Contact pin of a 16 A, 400 V mains inlet, which also has to serve as the terminal for its own wire. Datum: the pin's axis, with z = 0 at the stop that keeps it from being pulled out.

- Coupler side: 5 mm across to EN 60309-2, reaching 36 mm above the well's floor, which lies at z = 3.7.
- Upper plastic seat: 6.4 mm bore below z = 0, 5.2 mm hole above.
- Lower plastic pocket: 6.45 mm at its mouth, slightly narrower below, with a ledge at z = -12. A 4.5 mm hole in the ledge admits the wire. A side window 3.5 mm wide is open from the ledge to z = -7 or higher.
- Wire: 2.5 mm² stranded, clamped by an M3 x 4 set screw through the window.
- 40 N down as the coupler goes on; repeated plugging.
- Damp outdoor air.
- 200,000 a year.

With contact and terminal in one piece there is no crimp or rivet between them. All its main faces are round about one axis, so at 200,000 a year I turn it from free-cutting brass bar. Nickel plating protects the contact surface from damp and wear.

The 5 mm shank has 19.6 mm², so 16 A gives only 0.8 A/mm². It stands 39.7 mm above the shoulder, and its tip is rounded to 1.5 mm to find the coupler's sleeve.

From z = 0 to -12 the pin is 6.5 mm thick. That is a press fit in both plastic seats; the upper shoulder takes the pull and the lower end takes the push.

The wire enters a 3.2 mm bore, 7 mm deep. An M3 hole crosses it 3 mm from the end, within the window's height, and through one wall only, so the screw presses the strands against solid brass. That wall is (6.5 - 3.2) / 2 = 1.65 mm, about three turns of thread.

The model, in FreeCAD:

```python
"""Pin. z = 0 is the top of the collar; the tail is a pillar terminal, with its screw along x."""

import FreeCAD as App
import Part
from FreeCAD import Vector

PIN_D = 5
PIN_L = 36
WELL_FLOOR = 74.3
COLLAR_STEP = 1.5
TAIL_L = 12
TAIL_D = PIN_D + COLLAR_STEP
WIRE_BORE = 3.2
WIRE_DEEP = 7
GRUB_D = 3
GRUB_Z = 3
COLLAR_TOP = 70.6

d = PIN_D
length = PIN_L
tail = TAIL_L

floor = WIRE_DEEP - tail

top = WELL_FLOOR - COLLAR_TOP + length
pin = Part.makeCylinder(d / 2, top)
pin = pin.makeFillet(0.3 * d, [e for e in pin.Edges if e.BoundBox.ZMin > top - 0.1])

# collar and tail
body = Part.makeCylinder(TAIL_D / 2, tail, Vector(0, 0, -tail))
body = body.makeChamfer(0.2, [e for e in body.Edges if isinstance(e.Curve, Part.Circle)])
pin = pin.fuse(body).removeSplitter()

# wire bore, with a drill point
bore = Part.makeCylinder(WIRE_BORE / 2, WIRE_DEEP, Vector(0, 0, -tail))
point = Part.makeCone(WIRE_BORE / 2, 0, 0.3 * WIRE_BORE, Vector(0, 0, floor))
pin = pin.cut(bore.fuse(point))

# grub screw
grub = Part.makeCylinder(GRUB_D / 2, TAIL_D, Vector(0, 0, GRUB_Z - tail), Vector(1, 0, 0))
pin = pin.cut(grub)

result = pin.removeSplitter()
Part.show(result)
```
